A wrist joint of a robot arm needs a body that keeps reducer, bearing and motor in line and carries the next link at right angles. Measured from the point where joint axis z meets port axis x, a 70 mm reducer seats at z = -22 with eight M3 screws on radius 32. Above it come a 30 x 4 mm seal and a 32 x 7 mm bearing. The 50 x 14 mm stator starts at z = -5.5, and its end plate seats at z = 16, held by three M3 posts at radius 29. The next link, 75 mm across, meets the port at x = 47.35 with a 71 mm pilot 4.5 mm deep and eight M3 screws on radius 30.5. An M3 set screw through the port's rim, at x = 44.65 on the +z side, aligns that link. The barrel's open end lies at z = -42.3, where a rubber band covers the turning seam and needs a seat 2 mm wide and 1 mm deep. A cover slopes 21° through z = 27.5. Wires pass from the cover's side to the port. The joint sees 47 N m at worst, with dust and splashes; 9,000 are needed a year.

Two crossing cylinders with rooms inside would waste most of a solid block, and 9,000 a year pays for a die. The housing is gravity die cast in A356 with a core for the rooms inside. It is used as cast, then bored, tapped and powder coated.

Barrel and port are both 75 mm across, to match the next link, and flow together without a crease. The barrel's wall is 3.5 mm, and 2.5 mm round the reducer; it is down to 2 mm where the port's room passes the reducer, and to 1.5 mm at the band's seat.

A 5 mm bulkhead carries the bearing's hub. It thickens to 9.5 mm under the reducer's threads, which go 6.3 mm deep; at 47 N m each of the eight screw places carries 47 / 0.032 / 8 = 184 N. A sleeve with 3 mm of wall holds the stator. Three 7 mm ribs tie it to the barrel and give the posts their threads.

Port threads are 5.7 mm deep, 1.9 diameters, because the casting is soft.

The part in CadQuery (millimetres):

```python
"""Small housing."""

import cadquery as cq
from math import cos, hypot, pi, radians, sin

WRIST_OFFSET = 94.65
PITCH = {3: 0.5}
LEAD_IN = 0.5
BEARING_BOND = 0.011  # a side, for the retaining compound that holds the front bearing against the reducer's thrust
BOND = 0.03  # glue line
BAND_W = 5
BAND_T = 1
RING_W = 2
LIP = 2
RIM_SLOPE = 21
ALIGN_DEPTH = 2.7  # the alignment screw below a port's rim
SEAL_LAND = 1.5
SPACER_STUD = 10

r, inner, out, blend, rim = 37.5, 34, 47.3, 1.6, 27.5
port = WRIST_OFFSET - out
column_r, columns = 29, (60, 180, 300)
m, bolts, bolt_r, bolt_len, recess, recess_h, mouth = 3, 8, 30.5, 10, 35.5, 4.5, 26.5
# reducer
seat, gear_r, ring_h, hat_h = -22, 35, 12, 2.5
gear_bolts, gear_bolt_r, gear_bolt_len = 8, 32, 20
# motor and shaft
web, floor_h, hub, sleeve, stator_r, stack_z = 5, 9.5, 19, 28, 25, -5.5
seal, front = (19, 30, 4), (20, 32, 7)
plate_top, plate_flange = 21, 5

lip_end = -out + RING_W + BAND_W - LIP
front_z = seat + seal[2] + SEAL_LAND
hub_top = front_z + front[2]
sleeve_top = plate_top - plate_flange
port_thread = bolt_len - recess_h - m / 5 + 1.6 * PITCH[m]
gear_thread = gear_bolt_len - ring_h - hat_h + 1.6 * PITCH[m]
column_thread = SPACER_STUD - plate_flange + 1


def polar(r, angle):
    return r * cos(radians(angle)), r * sin(radians(angle))


def tapped(places, m, depth):
    """Blind threads, with the tap drill's run-on."""
    threads = places.circle(m / 2).extrude(-depth)
    drills = places.circle((m - PITCH[m]) / 2).extrude(-depth - 1.6 * PITCH[m])
    return threads.union(drills)


def tee(low, high):
    """The skin of a housing: a barrel, and a port of the same diameter that flows out of it without a crease."""
    count, wrap, swell, tension = 50, 97, 0.3, 0.75
    turns = [2 * pi * (k + 0.5) / count for k in range(count)]
    feet = [
        cq.Vector(*polar(r, wrap * cos(a) * (1 + swell / 5 * sin(a) ** 2)), (r + blend) * sin(a) * (1 + swell * cos(a) ** 2))
        for a in turns
    ]
    ribs = []
    for k, (a, foot) in enumerate(zip(turns, feet)):
        end = cq.Vector(port, r * cos(a), r * sin(a))
        crease = cq.Vector(r * hypot(sin(a), swell * cos(a) ** 2), end.y, end.z)
        leaving = cq.Vector(foot.x, foot.y, 0).cross(feet[(k + 1) % count] - feet[k - 1]).normalized()
        ribs.append((foot, foot + leaving * ((crease - foot).Length * tension), end + (crease - end) * tension, end))
    wires = []
    for t in (k / 8 for k in range(9)):
        row = [a * (1 - t) ** 3 + b * (3 * t * (1 - t) ** 2) + c * (3 * t * t * (1 - t)) + d * t**3 for a, b, c, d in ribs]
        spline = cq.Edge.makeSpline(row, periodic=True, parameters=list(range(count + 1)))
        wires.append(cq.Wire.assembleEdges([spline]))
    # the flowing skin is the face with a seam between its two closed edges
    flow = max(cq.Solid.makeLoft(wires).Faces(), key=lambda f: len(f.Edges()))
    root, rim_edge = sorted((e for e in flow.Edges() if e.IsClosed()), key=lambda e: e.BoundingBox().xmin)

    # the barrel's seam lies opposite the port
    barrel = cq.Solid.makeCylinder(r, high - low, cq.Vector(0, 0, low)).rotate(cq.Vector(0, 0, 0), cq.Vector(0, 0, 1), 180)
    side = next(f for f in barrel.Faces() if f.geomType() == "CYLINDER").addHole(cq.Wire.assembleEdges([root]))
    ends = [f for f in barrel.Faces() if f.geomType() == "PLANE"]
    cap = cq.Face.makeFromWires(cq.Wire.assembleEdges([rim_edge]))
    return cq.Solid.makeSolid(cq.Shell.makeShell([side, flow, cap, *ends]))


def housing_room(reach=5):
    """The cored inside behind the bulkhead: round the bearing hub, the motor sleeve and its ribs, and out through the port"""
    top, ring = r + blend + reach + 5, port - recess_h - port_thread - 3
    floor, bottom, coil = seat + floor_h, seat + web, stator_r - 1.2
    way_out = (
        cq.Workplane("XZ")
        .moveTo(0, 0)
        .lineTo(0, inner - 1)
        .lineTo(ring - 3, inner - 1)
        .tangentArcPoint((ring, inner - 4), relative=False)
        .lineTo(ring, mouth)
        .lineTo(port + reach, mouth)
        .lineTo(port + reach, 0)
        .close()
        .revolve(360, (0, 0, 0), (1, 0, 0))
    )
    core = (
        cq.Workplane("XZ")
        .moveTo(0, -out)
        .lineTo(r - 0.5, -out)
        .lineTo(r - 0.5, floor)
        .lineTo(sleeve + 2, floor)
        .tangentArcPoint((sleeve, floor + 2), relative=False)
        .lineTo(sleeve, sleeve_top)
        .lineTo(coil, sleeve_top)
        .lineTo(coil, bottom + 2)
        .tangentArcPoint((coil - 2, bottom), relative=False)
        .lineTo(hub + 2, bottom)
        .tangentArcPoint((hub, bottom + 2), relative=False)
        .lineTo(hub, hub_top)
        .lineTo(0, hub_top)
        .close()
        .revolve(360, (0, 0, 0), (0, 1, 0))
    )
    room = cq.Workplane("XY", origin=(0, 0, seat)).circle(inner).extrude(top - seat).union(way_out).cut(core)
    rib = (
        cq.Workplane("XY")
        .box(r + 12 - (stator_r + 1), 7, sleeve_top - seat, centered=(False, True, False))
        .translate((stator_r + 1, 0, seat))
    )
    for a in columns:
        room = room.cut(rib.rotate((0, 0, 0), (0, 0, 1), a))
    return cq.Workplane(obj=max(room.solids().vals(), key=lambda solid: solid.Volume()))


slope = radians(RIM_SLOPE)
above_rim = (
    cq.Workplane(cq.Plane(origin=(0, 0, rim), xDir=(cos(slope), 0, sin(slope)), normal=(-sin(slope), 0, cos(slope))))
    .rect(200, 200)
    .extrude(100)
)
piece = cq.Workplane(obj=tee(lip_end, r + 8)).cut(above_rim).cut(housing_room())

c, bearing, stator, land = LEAD_IN, front[1] / 2 + BEARING_BOND, stator_r + BOND, seal[1] / 2 - SEAL_LAND
bores = [
    (0, lip_end), (gear_r + c, lip_end), (gear_r, lip_end + c), (gear_r, seat), (seal[1] / 2 + c, seat), (seal[1] / 2, seat + c),
    (seal[1] / 2, front_z - SEAL_LAND), (land, front_z - SEAL_LAND), (land, front_z),
    (bearing, front_z), (bearing, hub_top - c), (bearing + c, hub_top), (bearing + c, stack_z),
    (stator, stack_z), (stator, sleeve_top - c), (stator + c, sleeve_top), (0, sleeve_top),
]
piece = piece.cut(cq.Workplane("XZ").polyline(bores).close().revolve(360, (0, 0, 0), (0, 1, 0)))

# the band's seat
band_seat = cq.Workplane("XY", origin=(0, 0, lip_end)).circle(r + 1).circle(r - BAND_T).extrude(LIP)
piece = piece.cut(band_seat)

gear_places = cq.Workplane(cq.Plane(origin=(0, 0, seat), xDir=(1, 0, 0), normal=(0, 0, -1))).polarArray(gear_bolt_r, 0, 360, gear_bolts)
piece = piece.cut(tapped(gear_places, m, gear_thread))

column_places = cq.Workplane("XY", origin=(0, 0, sleeve_top)).pushPoints([polar(column_r, a) for a in columns])
piece = piece.cut(tapped(column_places, 3, column_thread))

# What every port has: the recess that centres a flange, its threads, and the alignment screw's thread.
port_recess = (
    cq.Workplane(cq.Plane(origin=(port, 0, 0), xDir=(0, 0, 1), normal=(0, 1, 0)))
    .polyline([(0, -recess_h), (recess, -recess_h), (recess, -LEAD_IN), (recess + 2 * LEAD_IN, LEAD_IN), (0, LEAD_IN)])
    .close()
    .revolve(360, (0, 0, 0), (0, 1, 0))
)
port_places = cq.Workplane(cq.Plane(origin=(port - recess_h, 0, 0), xDir=(0, 0, 1), normal=(1, 0, 0))).polarArray(
    bolt_r, 180 / bolts, 360, bolts
)
align_screw = cq.Workplane("XY", origin=(port - ALIGN_DEPTH, 0, recess - 1)).circle(3 / 2).extrude(r + 2 - (recess - 1))
piece = piece.cut(port_recess).cut(tapped(port_places, m, port_thread)).cut(align_screw)

result = piece
```
